- Task: joins two lead-screw nuts to two posts that raise a robot's deck; one beam serves each end.
- Datum: midway between the screws, on the nuts' flanges; x along the beam.
- Nuts at x = ±95: body 28 mm passing up, flange 48 mm below with four screw holes on a 38 mm circle at 45°.
- Posts at x = ±140: 20 mm, standing on top, with M8 threads in their feet.
- At the front, two inductive switches look at the beam's edge at x = 0. Their faces are 22 mm from the centre line, and they sense steel up to 4 mm away.
- At the rear, a motor begins 28.5 mm from the beam's centre line. The ends are free to x = ±170.
- Load: 500 N down on each post; travel 60 mm.
- 600 a year; dry, some grease.

Each post pushes down 45 mm outside its nut, which loads the beam with the same moment all the way from nut to nut: 500 × 45 = 22,500 N·mm. It is weakest at the nuts, where it is 48 mm wide less a 28.6 mm bore, which leaves 19.4 mm. At 10 mm thick the stress is 22,500 / 323 = 70 MPa, a third of S235's yield.

Between the nuts the beam narrows to 24 mm, since no bore weakens it there: the stress is 22,500 / 400 = 56 MPa. In the middle it widens again to 20 mm each side of the centre line. Those lobes are the switches' flags: they pass 2 mm from the faces, within the 4 mm range, and 8.5 mm from the motor. Both sides are alike, so one piece serves front and rear.

The bore leaves 0.3 mm round the nut, which lets it settle on its screw. Eight M5 threads take the nuts' screws and two 9 mm holes the posts' M8 screws. The plate is laser cut, drilled, tapped and zinc plated.

The part in build123d (millimetres):

```python
"""Lift beam. Lies on two lead nuts and carries two posts; the lobes in its middle are flags for the limit switches."""

import math
from build123d import *

DECK_L = 750
SCREW_X = 95
POST_X = 140
NUT_D = 28
NUT_PCD = 38
BEAM_T = 10
BEAM_FLAG = 20
CLEAR = {3: 3.4, 4: 4.5, 5: 5.5, 6: 6.6, 8: 9}  # ISO 273, medium


def pair(x, y=0):
    return [(-x, y), (x, y)]


def ring(d, count, start=0, about=(0, 0)):
    turns = [math.radians(start + 360 * k / count) for k in range(count)]
    return [(about[0] + d / 2 * math.cos(a), about[1] + d / 2 * math.sin(a)) for a in turns]


def quartered(quarter, r):
    """An outline that is alike on both sides and at both ends, from its rear right quarter, with rounded corners."""
    half = quarter + [(-x, y) for x, y in quarter[::-1]]
    with BuildSketch() as outline:
        Polygon(*half, *[(-x, -y) for x, y in half], align=None)
        fillet(outline.vertices(), r)
    return outline.sketch


def holes(spots, d, plane=Plane.XY, deep=None):
    """Holes in the piece that is being built: right through, or so deep on each side of the plane."""
    with Locations(*[plane.location * Pos(*p) for p in spots]):
        Cylinder(d / 2, 2 * (deep or DECK_L), mode=Mode.SUBTRACT)


Z = (0, 0, 1)

quarter = [(POST_X + 15, 13), (SCREW_X + 20, 24), (SCREW_X - 20, 24), (SCREW_X - 40, 12), (22, 12), (14, BEAM_FLAG)]
with BuildPart() as beam:
    extrude(quartered(quarter, 5), BEAM_T, Z)
    holes(pair(SCREW_X), NUT_D + 0.6)
    holes([p for at in pair(SCREW_X) for p in ring(NUT_PCD, 4, 45, at)], 5)
    holes(pair(POST_X), CLEAR[8])

result = beam.part
```
